The door closes one chamber of a wafer spin dryer and carries the window that seals it. Millimetres from the window's centre on the front face: x right, y up, z out.

- Bowl rim: z -20. Panel opening: at most x ±179, y 191.5 to -221.5; front edge, at z 0, rounded 3; upper left corner closed by 101 x 101, with a rubber buffer behind it at (-140, 172).
- Window boss: 194 across, 18 high; six M4 threads on 276.
- Hinge: x 165.5, z -10; 8 x 20 pins at y 132 and -162. Blocks, 36 x 54, fill the corners beyond.
- Buttons, 33 across: x -164, y -162 and -214.
- On the back: keeper screws, M4 x 16, 12 of it in the door, at (-165, 53 and 77); stay screws, M5, at (66.5 and 86.5, -185); magnet, 6 x 3, at (-168, -65).
- Handle on left edge: 148 x 3, M4 at y ±40.
- Nitrogen, 2.4 bar: upper pin to window at (111.4, 78).
- Opens 108°; pull when locked 200 N.
- Deionized water; 120 a year.

Polypropylene stands deionized water, and a router shapes the door from 20 mm sheet, working from both sides. No mould is needed for 120 a year.

The hinge edge is half round, 10 mm about the pins. A square edge would swing out to 14.1 mm from the axis, and the panel is only 13.5 mm away.

The lower left corner is cut off by 125 x 119 mm, because the buttons sit there. With the door shut, notches on the right clear the hinge blocks by 2 mm in height and by 3 mm at the side, where their edges stand at x 136.5. The side needs more because the door swings: the blocks' front edges lie √(26² + 10²) = 27.86 mm from the hinge axis. A 2 mm gap would put the notches' edges 28 mm from it and leave only 0.14 mm, too little for routed polypropylene. At 3 mm they lie 29 mm from it, which leaves 1.1 mm. The 195 mm opening takes the window's boss, and the window's screw heads are sunk.

The seal's gas runs inside the door, so no hose crosses the hinge. A 4 mm hole leads down from the upper pin and meets a 5 mm hole drilled in from the edge, whose mouth is plugged. A 3 mm hole then leads back to the window, inside an O-ring seat.

A 200 N pull loads the keeper's threads with 200 / (2 x π x 4 x 12) = 0.7 MPa.

CAD program (FreeCAD, mm):

```python
"""Door."""

from math import cos, radians, sin

import FreeCAD as App
import Part
from FreeCAD import Vector

PX, NX, PY, NY, PZ, NZ = (Vector(1, 0, 0), Vector(-1, 0, 0), Vector(0, 1, 0),
                          Vector(0, -1, 0), Vector(0, 0, 1), Vector(0, 0, -1))
SIDES = (-1, 1)


def polar(radius, angle):
    return radius * cos(radians(angle)), radius * sin(radians(angle))


def circle_of(count, diameter):
    return [Vector(*polar(diameter / 2, 360 * i / count), 0) for i in range(count)]


CLEAR = {3: 3.4, 4: 4.5, 5: 5.5, 6: 6.6, 8: 9}
COUNTERBORE = {3: 6, 4: 8, 5: 10, 6: 13}
RING_SEAT = 0.8
WELD_PLAY = 0.2  # on the diameter of the magnet's seat, into which a cap is welded
DOOR_HALF = 175.5
DOOR_TOP = 188
DOOR_BOTTOM = -218
DOOR_T = 20
TOP_CUT, BOTTOM_CUT, DOOR_CORNER, NOTCH_R = 99, (125, 119), 11, 4.5
VIEW_D = 195
VIEW_EDGE_R = 2
WINDOW_SINK = 4.5
WINDOW_SCREWS = circle_of(6, 276)
HINGE_U, HINGE_W, HINGE_PIN_D = DOOR_HALF - DOOR_T / 2, -DOOR_T / 2, 8
BLOCK_B = 36
BLOCK_H = 54
BLOCK_GAP = 2
BLOCK_SIDE_GAP = 3  # the blocks' front edges come 1.9 nearer as the door swings
KNUCKLE_V = (DOOR_BOTTOM + BLOCK_H + BLOCK_GAP, DOOR_TOP - BLOCK_H - BLOCK_GAP)
PIN_REACH = 20
PIN_BORE = PIN_REACH + 4
HANDLE, HANDLE_T = (20, 148, 22), 3
HANDLE_SCREWS, HANDLE_TAP = [Vector(-DOOR_HALF, s * 40, -DOOR_T / 2) for s in SIDES], 24
KEEPER_U, KEEPER_V, KEEPER_SCREW_V, KEEPER_TAP = -165, 65, 12, 16
DOOR_SWITCH = (-168, -65)
MAGNET = (6, 3)
MAGNET_CAP = (6, 1.5)
MAGNET_SEAT = (MAGNET[0] + WELD_PLAY, MAGNET[1] + MAGNET_CAP[1])
SEAL_FEED_ANGLE, SEAL_FEED_R = 35, 136  # the seal's gas passes from door to window here
SEAL_FEED = polar(SEAL_FEED_R, SEAL_FEED_ANGLE)
FACE_RING = (4, 1.5)
FACE_RING_SEAT = (FACE_RING[0] + 2 * FACE_RING[1], RING_SEAT * FACE_RING[1])
GAS_WAY_D, FEED_HOLE_D, GAS_WAY_PLUG = 4, 3, (5, 7)  # a welded plug closes the cross drilling
STAY_V = -185
STAY_TAP = 16.5
STAY_SCREWS = [Vector(HINGE_U - x, STAY_V, -DOOR_T) for x in (79, 99)]


def drill(shape, places, way, d, depth):
    """Holes that go in from each place, along way."""
    return shape.cut([Part.makeCylinder(d / 2, depth, place, way) for place in places])


def counterbore(shape, places, way, size, depth, sink):
    shape = drill(shape, places, way, CLEAR[size], depth)
    return drill(shape, places, way, COUNTERBORE[size], sink)


def round_corners(shape, radius):
    """Fillet the edges that run through the door's thickness."""
    edges = [e for e in shape.Edges if abs(e.BoundBox.ZLength - DOOR_T) < 0.01]
    return shape.makeFillet(radius, edges)


def notch(x, y):
    """A round-cornered block between limits, as thick as the door."""
    box = Part.makeBox(x[1] - x[0], y[1] - y[0], DOOR_T, Vector(x[0], y[0], -DOOR_T))
    return round_corners(box, NOTCH_R)


def door_outline():
    points = [Vector(x, y, -DOOR_T) for x, y in (
        (HINGE_U, DOOR_BOTTOM), (HINGE_U, DOOR_TOP), (TOP_CUT - DOOR_HALF, DOOR_TOP), (-DOOR_HALF, DOOR_TOP - TOP_CUT),
        (-DOOR_HALF, DOOR_BOTTOM + BOTTOM_CUT[1]), (BOTTOM_CUT[0] - DOOR_HALF, DOOR_BOTTOM))]
    plate = Part.Face(Part.makePolygon(points + points[:1])).extrude(Vector(0, 0, DOOR_T))
    return round_corners(plate, DOOR_CORNER)


def door_blank():
    """The outline, notched for the hinge blocks and the handle."""
    plate = door_outline()
    reach = BLOCK_B + BLOCK_SIDE_GAP
    across = (DOOR_HALF - reach, DOOR_HALF + reach)
    plate = plate.cut(notch(across, (KNUCKLE_V[0] - 2 * BLOCK_H, KNUCKLE_V[0])))
    plate = plate.cut(notch(across, (KNUCKLE_V[1], KNUCKLE_V[1] + 2 * BLOCK_H)))
    half = HANDLE[1] / 2 + NOTCH_R
    return plate.cut(notch((-DOOR_HALF - 2 * NOTCH_R, HANDLE_T - DOOR_HALF), (-half, half)))


door = door_blank()

# The hinge edge is half round about the pins.
top = Vector(HINGE_U, KNUCKLE_V[0], 0)
middle = Vector(DOOR_HALF, KNUCKLE_V[0], HINGE_W)
bottom = Vector(HINGE_U, KNUCKLE_V[0], -DOOR_T)
half_round = Part.Wire([Part.Arc(top, middle, bottom).toShape(), Part.LineSegment(bottom, top).toShape()])
hinge_edge = Part.Face(half_round).extrude(Vector(0, KNUCKLE_V[1] - KNUCKLE_V[0], 0))
door = door.fuse(hinge_edge).removeSplitter()

door = drill(door, [Vector(0, 0, 0)], NZ, VIEW_D, DOOR_T)
view_edge = [e for e in door.Edges
             if isinstance(e.Curve, Part.Circle)
             and abs(e.Curve.Radius - VIEW_D / 2) < 0.001
             and abs(e.CenterOfMass.z) < 0.001]
door = door.makeFillet(VIEW_EDGE_R, view_edge)

door = counterbore(door, WINDOW_SCREWS, NZ, 4, DOOR_T, WINDOW_SINK)
lower_pin, upper_pin = [Vector(HINGE_U, v, HINGE_W) for v in KNUCKLE_V]
door = drill(door, [lower_pin], PY, HINGE_PIN_D, PIN_BORE)
door = drill(door, [upper_pin], NY, HINGE_PIN_D, PIN_BORE)
door = drill(door, HANDLE_SCREWS, PX, 4, HANDLE_TAP)
keeper_screws = [Vector(KEEPER_U, KEEPER_V + s * KEEPER_SCREW_V, -DOOR_T) for s in SIDES]
door = drill(door, keeper_screws, PZ, 4, KEEPER_TAP)
door = drill(door, [Vector(*DOOR_SWITCH, -DOOR_T)], PZ, *MAGNET_SEAT)
door = drill(door, STAY_SCREWS, PZ, 5, STAY_TAP)

# Gas way from the upper pin to the window
door = door.cut(Part.makeCone(GAS_WAY_D / 2, HINGE_PIN_D / 2 - 0.1, 1.15,
                              Vector(HINGE_U, KNUCKLE_V[1] - PIN_BORE - 1.15, HINGE_W), PY))
door = drill(door, [upper_pin], NY, GAS_WAY_D, KNUCKLE_V[1] - SEAL_FEED[1])
door = drill(door, [Vector(DOOR_HALF, SEAL_FEED[1], HINGE_W)], NX,
             GAS_WAY_PLUG[0], DOOR_HALF - SEAL_FEED[0] + FEED_HOLE_D)
door = drill(door, [Vector(*SEAL_FEED, -DOOR_T)], PZ, FEED_HOLE_D, DOOR_T / 2)
door = drill(door, [Vector(*SEAL_FEED, -DOOR_T)], PZ, *FACE_RING_SEAT)

result = door.removeSplitter()
Part.show(result)
```
